The pump of a pool-cleaning robot draws water up through a filter and pushes it out as a jet. Its rotor is wanted.

- Motor: 2,800 rpm, 0.27 N m rated, upright shaft, turning anticlockwise seen from above.
- Flow: at least 12 m³/h against roughly 9 kPa.
- Shaft: 8 mm, tapering to 7 mm over the last 2 mm below the datum height, where it steps down to 6 mm. The thin end is 11.8 mm long, has a flat 2.5 mm from the axis, and is tapped M3 from the top.
- Housing round the rotor: at least 37 mm inside radius, open above for at least 50 mm.
- Fine grit passes the filter. Chlorinated or salt water to 35 °C.
- An owner may take it off with a screwdriver.
- 30,000 a year.

High flow at low pressure calls for an axial rotor. At 36 mm radius it clears the housing by at least 1 mm, enough for grit and for the swelling of wet nylon.

Each of the three blades rises 10.4 mm over 100°, a mean pitch of 37 mm. At 46.7 turns a second, through the ring outside the 12.6 mm hub, that would move 25 m³/h without slip, about twice the target. The pitch grows from 30 mm at the leading edge to 45 mm at the trailing edge, so the water is picked up gently and then accelerated. Flow and torque need a tank test.

Three times 100° leaves 20° between blades seen from above. None overlaps the next, so a plain two-part mould makes the rotor. Measured upright, blades are 3 mm thick at the root's middle; they slope at about 43° there, which leaves 2.2 mm square to their faces. They thin to 0.9 mm at the tip's edges.

The flat drives it and one M3 screw holds it. Glass-filled nylon keeps thin blades stiff.

CAD program (build123d, mm):

```python
"""Impeller."""

import math
from build123d import *

IMPELLER_R = 36
IMPELLER_H = 14.5
BLADE_ARC = -100
BLADE_RISE = 10.4
BLADE_Z, BLADE_CAMBER, BLADE_ROOT, BLADE_TIP = 2.5, 0.5, (1.4, 3), (0.9, 1.5)  # height of the leading edge, camber; thickness along Z (at the edges, in the middle)


def lean(degrees):
    return math.tan(math.radians(degrees))


def cut(*tools):
    add(list(tools), mode=Mode.SUBTRACT)


def keep(tool):
    add(tool, mode=Mode.INTERSECT)


def outline(points):
    """A closed wire through corners (u, v), or (u, v, radius) where they are rounded."""
    spots, runs = [Vector(p[0], p[1]) for p in points], []
    for k, (p, b) in enumerate(zip(points, spots)):
        u, v = (spots[k - 1] - b).normalized(), (spots[(k + 1) % len(spots)] - b).normalized()
        half, r = math.radians(u.get_angle(v)) / 2, p[2] if len(p) > 2 else 0
        runs.append([b + u * (r / math.tan(half)), b + (u + v).normalized() * (r / math.sin(half) - r), b + v * (r / math.tan(half))] if r else [b])
    edges = []
    for run, following in zip(runs, runs[1:] + runs[:1]):
        edges += [Edge.make_three_point_arc(*run)] if len(run) > 1 else []
        edges.append(Edge.make_line(run[-1], following[0]))
    return Wire(edges)


def grown(points, by):
    """The corners of an outline that lies so much further out."""
    spots, out = [Vector(p[0], p[1]) for p in points], []
    turn = math.copysign(1, sum(a.cross(b).Z for a, b in zip(spots, spots[1:] + spots[:1])))
    for k, (p, b) in enumerate(zip(points, spots)):
        u, v = (b - spots[k - 1]).normalized(), (spots[(k + 1) % len(spots)] - b).normalized()
        move = (u + v).cross(Vector(0, 0, turn)) * (by / (1 + u.dot(v)))
        r = p[2] if len(p) > 2 else 0
        out.append((b.X + move.X, b.Y + move.Y, r and max(r + by * math.copysign(1, turn * u.cross(v).Z), 0.3)))
    return out


def oblong(w, h, r=0, at=(0, 0)):
    return [(at[0] + i * w / 2, at[1] + j * h / 2, r) for i, j in ((-1, -1), (1, -1), (1, 1), (-1, 1))]


def stacked(*levels):
    """A ruled loft through (wire, z) levels."""
    return Solid.make_loft([Pos(0, 0, z) * wire for wire, z in levels], ruled=True)


def drafted(points, z0, z1, draft=0.0, plane=Plane.XY):
    """An outline extruded from z0 to z1, narrowing by the draft angle on its way."""
    if draft:
        return plane * stacked((outline(points), z0), (outline(grown(points, -abs(z1 - z0) * lean(draft))), z1))
    return plane * Solid.extrude(Pos(0, 0, z0) * Face(outline(points)), (0, 0, z1 - z0))


def block(x, y, z):
    return Solid.make_box(abs(x[1] - x[0]), abs(y[1] - y[0]), abs(z[1] - z[0]), Plane((min(x), min(y), min(z))))


def turned(points, at=(0, 0), plane=Plane.XY):
    """A profile (r, z) revolved about an upright axis."""
    return plane * Pos(at[0], at[1]) * Solid.revolve(Plane.XZ * Face(outline(points)), 360, Axis.Z)


def post(at, d, z0, z1, draft=1.0, plane=Plane.XY):
    """A round boss or hole of diameter d at z0, narrowing by the draft angle toward z1."""
    return turned([(0, z0), (d / 2, z0), (d / 2 - abs(z1 - z0) * lean(draft), z1), (0, z1)], at, plane)


def bulge(part):
    """0 at a blade's edges, and 1 midway between them."""
    return 4 * part * (1 - part)


def blade_station(k, part):
    """A place on the camber line of a blade, from its leading edge (0) to its trailing edge (1)."""
    return Rot(0, 0, 120 * k + BLADE_ARC * part) * Pos(0, 0, BLADE_Z + BLADE_RISE * part - BLADE_CAMBER * bulge(part))


def blade_section(part):
    """A blade thins toward both edges and its tip; a pad runs from its root up the hub."""
    root, tip = ((edge + (middle - edge) * bulge(part)) / 2 for edge, middle in (BLADE_ROOT, BLADE_TIP))
    return Plane.XZ * outline([(5, -root), (IMPELLER_R, -tip), (IMPELLER_R, tip), (7, root), (6.7, IMPELLER_H), (5, IMPELLER_H)])


with BuildPart() as impeller:
    add([Solid.make_loft([blade_station(k, j / 8) * blade_section(j / 8) for j in range(9)]) for k in range(3)])
    keep(block((-40, 40), (-40, 40), (0, IMPELLER_H)))
    add(post((0, 0), 12.6, IMPELLER_H, 0, 1.2))
    cut(post((0, 0), 6.04, 12, 0, -0.7) - drafted(oblong(2, 9, 0, (3.52, 0)), 12, 0, 0.6), post((0, 0), 3.3, 11, 15, 0))

result = impeller.part
```
